When an operator closes the lever that locks a spraying drone's arm, an anodised aluminium cam presses on this part, and the part presses on a fork of the same anodised metal. The cam has a radius of 13 mm, is 21 mm wide with a 13 mm slot in its middle, and pushes with 2.6 kN while it slides. An M6 bolt runs through slot, part and fork. The fork is 20 mm deep. Its 7 mm gap runs under the cam's line of contact and is open at one side so that the bolt can swing out, and it has a 90° countersink 14.2 mm across round the bolt. The part must keep the bolt in while the lever is closed, and let it go when the open lever gives it 2.6 mm of lift. Dust and spray get in, and nobody will grease it. 2,000 are needed a year.

Sliding under 2.6 kN without grease calls for a bearing metal against the aluminium cam. Phosphor bronze runs well there, doesn't rust, and is the cheap piece to replace when it wears. But where spray wets both metals, bronze makes bare aluminium corrode. So the lock must be rinsed with fresh water after spraying, and a lever whose cam shows bare metal must be replaced.

The shape is a washer turned from bar: 21 mm across to match the cam, 5 mm high, with a 6.2 mm hole for the bolt. One milling cut then adds a hollow of 23 mm radius, which leaves 3 mm under the cam. There the part bridges the fork's 7 mm gap, and the cam's slot leaves only two strips, each 4 mm wide, that press on it. If the metal under them carries the load alone, 2,600 N × 7 mm / 4, on a section 8 mm wide and 3 mm thick, gives about 380 MPa. That is too much even for hard-drawn bar with a yield strength of 350 MPa. So the 3 mm must become 4 mm, and the part 6 mm high, which lowers the stress to about 213 MPa and moves the lever 1 mm outward on the bolt. The bar must still be hard-drawn, with a yield strength of at least 350 MPa; soft bar would bend. A 13 mm cam in a 23 mm hollow touches over a wider strip than on a flat, and the contact pressure falls by about a third. Under load, the hollow also keeps the part square to the lever. It is only 2 mm deep, though, so with the open lever's 2.6 mm of lift the part can turn on the bolt, and the operator must turn it back before closing the lever.

Underneath, a 45° cone of 14 mm diameter stands 1.2 mm proud and enters the fork's countersink. While it is pressed down, the bolt can't leave the fork. The lever's 2.6 mm of lift is more than twice the cone's height, so it comes out freely.

CAD program (OpenSCAD, mm):

```openscad
// Lock saddle. z = 0 lies on the fork, and its hollow runs along y.

$fn = 96;

LOCK_M = 6;
LEVER_W = 21;
// the cam runs in its hollow, and its cone lies in a countersink of the fork
SADDLE_R = 23;
SADDLE_T = 3;
SADDLE_H = 5;
SADDLE_CONE = [14, 1.2];  // diameter, depth

SADDLE_BORE = LOCK_M + 0.2;
SADDLE_PROFILE = [
    [SADDLE_CONE[0] / 2 - SADDLE_CONE[1], -SADDLE_CONE[1]],
    [SADDLE_CONE[0] / 2, 0],
    [LEVER_W / 2, 0],
    [LEVER_W / 2, SADDLE_H]
];

// (radius, z) points about the z axis.
module turned(profile) {
    rotate_extrude() polygon(profile);
}

module saddle() {
    difference() {
        turned(concat(
            [[SADDLE_BORE / 2, -SADDLE_CONE[1]]],
            SADDLE_PROFILE,
            [[SADDLE_BORE / 2, SADDLE_H]]
        ));
        translate([0, 0, SADDLE_T + SADDLE_R])
            rotate([90, 0, 0])
                cylinder(r = SADDLE_R, h = 2 * LEVER_W, center = true, $fn = 240);
    }
}

saddle();
```
